A robot's shoulder housing has a large slanted opening through which its motor is fitted. It needs a closure that fitters can lift off by hand.

The joint face is flat, about 502 mm long and 388 mm wide, with tapering ends; the opening begins 26 mm inside its edge. We can tap the rim wherever you like. The motor sticks out through the opening. Its body is 172 mm across and stands up to 78 mm proud. Its encoder end is 90 mm across and slants: it stands 87 mm proud at 90 mm from the datum point, toward the carriage, and 42 mm proud at 170 mm. The datum point is on the face's mid-line, 280 mm from the face's carriage end. Its plug and lead turn back over the datum point and need about 110 mm of height.

No load but its own weight and the odd knock. Coolant mist outside, IP54, with a 1 mm rubber gasket. 150 a year, and castings are bought in.

A flat lid would hit the motor, so the cover needs a deep hollow. Folding and welding one with tight corners is slow work; a thin A356 sand casting gives it in one piece and stays light enough to lift.

The flange is 8 mm thick and follows the joint face. From it rises a hollow wedge with 6 mm walls. One long slope passes over the motor's end, and the ridge beyond it, 216 mm above the joint face, leaves ample room for the plug and the bend of its lead. Sloping sides let the pattern draw.

Fourteen M6 screws go round the rim, at most 134 mm apart, to squeeze the gasket from 1 to 0.8 mm.

Only the joint face is milled. The top of the flange stays as cast, so each screw gets a 16 mm spot face, 1.5 mm deep, to seat its head square.

The model, in build123d:

```python
"""Shoulder cover. The origin is the datum point, the joint face lies on z = 0, and the carriage is toward -x."""

import math
from typing import NamedTuple
from build123d import *

CUT = Mode.SUBTRACT
PITCH = {3: 0.5, 4: 0.7, 5: 0.8, 6: 1, 8: 1.25, 10: 1.5, 12: 1.75, 16: 2, 20: 2.5}  # ISO 261 coarse
TAP_DRILL = {3: 2.5, 4: 3.3, 5: 4.2, 6: 5, 8: 6.8, 10: 8.5, 12: 10.2, 16: 14, 20: 17.5}
CLEARANCE = {3: 3.4, 4: 4.5, 5: 5.5, 6: 6.6, 8: 9, 10: 11, 12: 13.5, 16: 17.5, 20: 22}  # ISO 273 medium
COUNTERBORE = {5: 10, 6: 11, 8: 15, 10: 18, 12: 20, 16: 26, 20: 36}
SQUEEZED = 0.8
DRAFT = 1.2


class Holes(NamedTuple):
    """Like holes, sunk into a face against its normal."""
    face: Plane
    spots: list
    d: float
    depth: float
    tap: int = 0
    tap_depth: float = 0
    sink_d: float = 0
    sink: float = 0
    reamed: bool = False
    pitch: float = 0
    countersink: float = 0


class Screws(NamedTuple):
    """Like cap screws across a joint face, whose normal points to the heads. grip: metal under a head; sink: its counterbore; gasket: as squeezed."""
    face: Plane
    spots: list
    m: int
    length: float
    grip: float
    sink: float = 0
    gasket: float = 0

    def tapped(self, face=None, through=0):
        thread = math.ceil((through or self.length - self.grip) + 2 * PITCH[self.m])
        return Holes(face or self.face, self.spots, TAP_DRILL[self.m], thread + math.ceil(2 * PITCH[self.m]), self.m, thread)

    def cleared(self, face=None):
        thick = self.grip + self.sink
        return Holes((face or self.face).offset(thick), self.spots, CLEARANCE[self.m], thick + 0.5, sink_d=COUNTERBORE.get(self.m), sink=self.sink)


def polar(r, angle, about=(0, 0)):
    return about[0] + r * math.cos(math.radians(angle)), about[1] + r * math.sin(math.radians(angle))


def mirrored(upper):
    """A counter-clockwise outline from its upper half, which runs from right to left."""
    return upper + [(x, -y, *r) for x, y, *r in upper[::-1] if y]


def flipped(plane):
    return Plane(plane.origin, plane.x_dir, -plane.z_dir)


COVER_FACE = Plane((-187, -401, 0), (*polar(1, -60), 0), (*polar(1, 210), 0))
COVER_PLAN = mirrored([(222, 110, 12), (5, 194, 30), (-213, 194, 12), (-280, 68, 20)])
COVER_THICK = 8
COVER_WALL = 6
SPOT_FACE = (16, 1.5)
COVER_WEDGE = ((-226, 198), (36, 84), 216, 106)  # its foot and its ridge along the cover, its height, its half width
COVER_SCREWS = Screws(COVER_FACE, mirrored([(210, 33), (210, 100), (106, 141), (0, 181), (-101, 181), (-205, 181), (-266, 62)]), 6, 20, COVER_THICK - SPOT_FACE[1], SPOT_FACE[1], SQUEEZED)


def corners(points):
    """Each corner (x, y, radius) of a closed outline as its arc: start, middle, end and radius, negative for a right turn."""
    arcs = []
    for before, (x, y, *r), after in zip(points[-1:] + points[:-1], points, points[1:] + points[:1]):
        at, r = Vector(x, y), r[0] if r else 0
        back, on = (Vector(*before[:2]) - at).normalized(), (Vector(*after[:2]) - at).normalized()
        half = math.radians(back.get_angle(on)) / 2
        ends = (at + back * (r / math.tan(half)), at + (back + on).normalized() * (r / math.sin(half) - r), at + on * (r / math.tan(half))) if r else (at,) * 3
        arcs.append((*((p.X, p.Y) for p in ends), math.copysign(r, on.cross(back).Z)))
    return arcs


def inset(points, by):
    """A counter-clockwise outline, moved inward."""
    out = []
    for before, (x, y, *r), after in zip(points[-1:] + points[:-1], points, points[1:] + points[:1]):
        a, b = Vector(before[1] - y, x - before[0]).normalized(), Vector(y - after[1], after[0] - x).normalized()
        step = (a + b) * (by / (1 + a.dot(b)))
        out.append((x + step.X, y + step.Y, max(r[0] - by * math.copysign(1, a.cross(b).Z), 6) if r and r[0] else 0))
    return out


def sketch(points):
    arcs = corners(points)
    with BuildSketch() as drawn:
        with BuildLine():
            for (start, middle, end, r), following in zip(arcs, arcs[1:] + arcs[:1]):
                if r:
                    ThreePointArc(start, middle, end)
                if math.dist(end, following[0]) > 1e-6:
                    Line(end, following[0])
        make_face()
    return drawn.sketch.face()


def prism(plane, points, z0, z1, mode=Mode.ADD):
    extrude(plane.offset(z0) * sketch(points), amount=z1 - z0, dir=plane.z_dir, mode=mode)


def drafted(plane, points, z0, z1, mode=Mode.ADD, draft=DRAFT, at=((0, 0),)):
    """A prism that narrows from z0 to z1."""
    foot = plane.offset(z0)
    if z1 < z0:
        foot, points, at = flipped(foot), [(x, -y, *r) for x, y, *r in points[::-1]], from_behind(at)
    with BuildPart() as block:
        extrude(sketch(points), amount=abs(z1 - z0), taper=draft)
    with Locations(foot), Locations(*at):
        add(block.part, mode=mode)


def turned(profile, plane=Plane.XY, mode=Mode.ADD):
    """Revolves a half section of (radius, height) corners about the plane's normal."""
    revolve(Plane(plane.origin, plane.x_dir, -plane.y_dir) * sketch(profile), Axis(plane.origin, plane.z_dir), mode=mode)


def drill(*rows):
    for row in rows:
        r = row.d / 2
        wide, deep = (row.tap / 2, row.tap_depth) if row.tap else (row.sink_d / 2, row.sink) if row.sink else (r, 0)
        mouth = [(r, -deep), (wide, -deep)] if deep else []
        if row.countersink:
            wide, mouth = row.countersink / 2, [(r, r - row.countersink / 2)]
        with BuildPart() as cutter:
            turned([(0, -row.depth - r * math.tan(math.radians(20))), (r, -row.depth), *mouth, (wide, 0), (0, 0)])
        with Locations(row.face), Locations(*row.spots):
            add(cutter.part, mode=CUT)


def from_behind(spots):
    return [(x, -y) for x, y in spots]


def cover_wedge(wall=0):
    (u0, u1), (u2, u3), high, half = COVER_WEDGE
    below = COVER_THICK + 12 if wall else 1
    foot = (u0 - below * (u2 - u0) / (high - COVER_THICK), u1 + below * (u1 - u3) / (high - COVER_THICK))
    side = inset([(foot[0], COVER_THICK - below, 0), (foot[1], COVER_THICK - below, 0), (u3, high, 14), (u2, high, 14)], wall)
    with BuildPart() as wedge:
        prism(Plane.XZ, side, -half - 5, half + 5)
        prism(Plane.YZ, [(wall - half - 1, -20), (half + 1 - wall, -20), (half - 8 - wall, high + 5), (wall + 8 - half, high + 5)], -300, 300, Mode.INTERSECT)
        fillet([e for e in wedge.edges() if abs(e.center().Y) > half / 2 and e.center().Z > 30], 8 - wall / 2)
    return wedge.part


def cover_casting(stock=0):
    with BuildPart() as casting:
        drafted(Plane.XY, COVER_PLAN, -3, COVER_THICK, draft=3)
        add(cover_wedge())
        add(cover_wedge(COVER_WALL), mode=CUT)
        split(bisect_by=Plane.XY.offset(-stock))
    return casting.part


COVER_HOLES = COVER_SCREWS.cleared(Plane.XY)._replace(sink_d=SPOT_FACE[0])

with BuildPart() as cover:
    add(cover_casting())
    drill(COVER_HOLES)

result = cover.part
```
